- Protects a cable bundle where it leaves a 1 mm steel wall, and passes the cables' pull into that wall.
- Wall opening: a 23.2 mm round hole, centred 14 mm from the wall's free edge, with a 16.4 mm wide slot from hole to edge. The side of a cover later lies behind the wall, flush with that edge; nothing may stand out past it.
- Bundle: 44 wires, 18 mm across when tied; the thinnest wire is 2.1 mm. Its outer ends already carry plugs and its inner ends are soldered down, so no end is free to thread.
- A tie drawn tight on the bundle inside the case, 20.6 mm across, pushes this part outwards with up to 50 N.
- Goes in by hand from outside, without tools.
- Part of a mains supply's case: must not feed a flame.
- Yearly need: 20,000.

With no free wire end, the ring must open. It is split on one side, and the split closes to 1.0 to 1.2 mm, too narrow for a 2.1 mm wire. Flame-retardant PA6 is springy enough for this and can be moulded with the snaps in one piece.

The bore is 18 mm, with a lead-in at the outside. The 20.6 mm tie can't pass it. A 29 mm flange covers the hole, cut flat 14 mm from the centre to stay flush with the edge. A 1 mm rim lines the slot.

Two arms hook 0.7 mm behind the wall. They point back towards it, so an outward pull presses their tips on the steel and turns them further out. Going in, they bend by 0.7 mm into 1 mm of free space. Windows through the flange let the mould form the hooks without slides. Each arm hangs on two webs, about 0.5 × 1.5 mm at the thinnest. At 50 N they see 12.5 N each, about 17 MPa of shear, with bending and twist on top, so the pull needs a test.

The part in CadQuery (millimetres):

```python
"""Bushing. A split ring about z; its flange lies under z = 0, and its neck fills the wall's throat toward -x."""

import math
import cadquery as cq

WIDTH = 150
T = 1
SIDE = WIDTH / 2
GAP = 0.2
TIP_R = 1
BUSH_AT, BUSH_HOLE, THROAT = (-61, 41), 23.2, 16.4
BUSH_FLANGE, BUSH_T = 29, 1.6
BUSH_BORE, BUSH_L, BUSH_SPLIT = 18, 9, 1.2  # the bore fits the tied bundle, and no wire enters the split
BARB, BARB_W, ARM_Y, ARM_ROOT, ARM_SLIT = 0.7, 5, 10, 7.5, 1.2  # the bushing's two snap arms
SHUT_OFF = 3  # lean of the faces round them, where the mould's halves meet


def arm_windows():
    """The slits beside each arm and the room under its tip, open through the flange."""
    slit, lean = (BARB_W + ARM_SLIT) / 2, math.tan(math.radians(SHUT_OFF))
    depth = BUSH_HOLE / 2 + BARB + 0.5 - ARM_Y
    y = ARM_Y - GAP + depth / 2
    windows = cq.Workplane("XY")
    for top, width, places in ((ARM_ROOT, ARM_SLIT + 2 * lean * (BUSH_T + ARM_ROOT), (-slit, slit)), (T + 0.1, 2 * slit, (0,))):
        windows = windows.union(
            cq.Workplane("XY", origin=(0, 0, -BUSH_T))
            .pushPoints([(x, side * y) for x in places for side in (-1, 1)])
            .rect(width, depth)
            .extrude(BUSH_T + top, taper=SHUT_OFF)
        )
    return windows


ring, tip, edge = BUSH_HOLE / 2 - 0.1, BUSH_HOLE / 2 + BARB, SIDE + BUSH_AT[0]

# the barbs' arms point back at the wall, so that a pull presses them against it
barbs = (
    cq.Workplane("XZ")
    .polyline([(0, T + 0.1), (tip, T + 0.1), (tip - 0.05, T + 0.6), (ring - 0.2, ARM_ROOT - 2), (0, ARM_ROOT - 2)])
    .close()
    .revolve()
    .intersect(cq.Workplane("XY").box(BARB_W + ARM_SLIT, BUSH_FLANGE, BUSH_L, centered=(True, True, False)))
)

body = (
    cq.Workplane("XZ")
    .polyline([(0, 0), (ring, 0), (ring - 0.1, BUSH_L), (0, BUSH_L)])
    .close()
    .revolve()
)

flange = (
    cq.Workplane("XY")
    .circle(BUSH_FLANGE / 2)
    .extrude(-BUSH_T)
    .union(
        cq.Workplane("XY")
        .center(-edge / 2, 0)
        .rect(edge, THROAT + 2)
        .extrude(-BUSH_T)
        .edges("|Z")
        .fillet(TIP_R)
    )
    .cut(cq.Workplane("XY").box(BUSH_FLANGE, BUSH_FLANGE, 4 * BUSH_T).translate((-edge - BUSH_FLANGE / 2, 0, 0)))
)

neck = (
    cq.Workplane("XY")
    .center(-edge / 2, 0)
    .rect(edge, THROAT - GAP)
    .extrude(T)
    .cut(cq.Workplane("XY").center(-(edge - T) / 2, 0).rect(edge - T, THROAT - GAP - 2 * T).extrude(T))
)

# room for the arms to give
flare = 2 * BUSH_L * math.tan(math.radians(SHUT_OFF))
room = (
    cq.Workplane("XY", origin=(0, 0, T - GAP))
    .rect(BARB_W + ARM_SLIT, 2 * ARM_Y)
    .workplane(offset=BUSH_L)
    .rect(BARB_W + ARM_SLIT + flare, 2 * ARM_Y + flare)
    .loft()
)

# the bore, with a lead-in for the wires
bore = (
    cq.Workplane("XZ")
    .polyline([
        (0, -BUSH_T),
        (BUSH_BORE / 2 + 0.4, -BUSH_T),
        (BUSH_BORE / 2, -BUSH_T + 0.4),
        (BUSH_BORE / 2 + 0.1, BUSH_L),
        (0, BUSH_L),
    ])
    .close()
    .revolve()
)

# the split springs open to take the wires
split_top = BUSH_SPLIT / 2
split_foot = split_top - (BUSH_L + BUSH_T) * math.tan(math.radians(0.6))
split = (
    cq.Workplane("YZ")
    .polyline([(-split_foot, -BUSH_T), (split_foot, -BUSH_T), (split_top, BUSH_L), (-split_top, BUSH_L)])
    .close()
    .extrude(BUSH_FLANGE)
)

result = (
    body.union(barbs)
    .union(flange)
    .union(neck)
    .cut(room)
    .cut(arm_windows())
    .cut(bore)
    .cut(split)
)
```
